The wrist of a welding robot is bent by a right-angle gearbox with a hollow output shaft. We need the small gear that this shaft drives.

- Gearbox shaft: 14 mm bore, 35 mm deep from its end face (the datum), with a keyway for a 5 x 5 x 25 mm key.
- Mating gear: 90 teeth, module 1, 20 degrees, axis 57 mm away, teeth from 2 to 16 mm in front of the datum.
- Torque: 12 N m rated, 30 N m peak, reversing, at about 210 rpm.
- No bearing is possible in front of the gear; the gearbox's own bearings carry it.
- Play at this mesh reaches the torch, so it must be small. The centre distance is set at assembly.
- Grease lubrication, 500 pieces a year.

The centre distance gives 24 teeth, and their root circle is only 21.5 mm across. If I bored the gear for a separate 14 mm shaft, the 5 mm keyway would leave about 1 mm under the teeth. So gear and shank are one piece.

The shank is 14.02 mm, a light press in the gearbox shaft, and 34 mm long, which leaves 1 mm at the bottom. The key sees 30 / 0.007 = 4,300 N, or 86 MPa. A 20 mm collar, 2 mm thick, rests on the shaft's end face and puts the 14 mm wide teeth in line with the mating gear.

At peak the teeth carry 2,500 N, roughly 530 MPa at the root, so I choose 16MnCr5, hobbed, case-hardened and ground. Since the centre distance is adjustable, the teeth are thinned by only 0.005 mm.

The model, in CadQuery:

```python
"""J5 pinion, the small gear of the wrist's bend. z = 0 is the rear face of its teeth, 2 mm in front of the gearbox shaft's end face; z points away from the gearbox."""

import math
import cadquery as cq


def polar(r, angle):
    return r * math.cos(math.radians(angle)), r * math.sin(math.radians(angle))


RING_FIT = 0.01
FINE_BACKLASH = 0.005
MODULE, FACE = 1, 14  # wrist gears
J5_PINION = 24
J5_SHANK = (14, 36)
J5_KEY = (5, 25)


def gear(teeth, module, face, backlash):
    """A gear with involute teeth of 20 degrees; one stands on +x."""
    pitch = module * teeth / 2
    base, root, tip = pitch * math.cos(math.radians(20)), pitch - 1.25 * module, pitch + module
    start = max(base, root + 0.2 * module)
    radii = (root, start, (start + pitch) / 2, pitch, (pitch + tip) / 2, tip)

    def involute(r):
        t = math.acos(min(base / r, 1))
        return math.degrees(math.tan(t) - t)

    def half(r):
        return 90 / teeth - math.degrees(backlash * module / 2 / pitch) + involute(pitch) - involute(r)

    def flank(k, s):
        return [polar(r, 360 * k / teeth + s * half(r)) for r in radii]

    outline = cq.Workplane("XY").moveTo(*flank(0, -1)[0])
    for k in range(teeth):
        up, down = flank(k, -1), flank(k, 1)[::-1]
        outline = (
            outline.lineTo(*up[1])
            .threePointArc(up[2], up[3])
            .threePointArc(up[4], up[5])
            .lineTo(*down[0])
            .threePointArc(down[1], down[2])
            .threePointArc(down[3], down[4])
            .lineTo(*down[5])
            .lineTo(*flank((k + 1) % teeth, -1)[0])
        )
    return outline.close().extrude(face)


J5_SHANK_D = J5_SHANK[0] + 2 * RING_FIT
J5_SHANK_PROFILE = [
    (0, -J5_SHANK[1]),
    (6.5, -J5_SHANK[1]),
    (J5_SHANK_D / 2, 1 - J5_SHANK[1]),
    (J5_SHANK_D / 2, -2),
    (10, -2),
    (10, 0),
    (0, 0),
]
J5_KEY_AT = -2 - J5_SHANK[1] / 2

shank = cq.Workplane("XZ").polyline(J5_SHANK_PROFILE).close().revolve(360, (0, 0), (0, 1))

key, length = J5_KEY
key_floor = (J5_SHANK[0] - key) / 2
keyway = (
    cq.Workplane("YZ", origin=(key_floor, 0, J5_KEY_AT))
    .slot2D(length, key, 90)
    .extrude(J5_SHANK[0] - key_floor)
)

result = shank.cut(keyway).union(gear(J5_PINION, MODULE, FACE, FINE_BACKLASH))
```
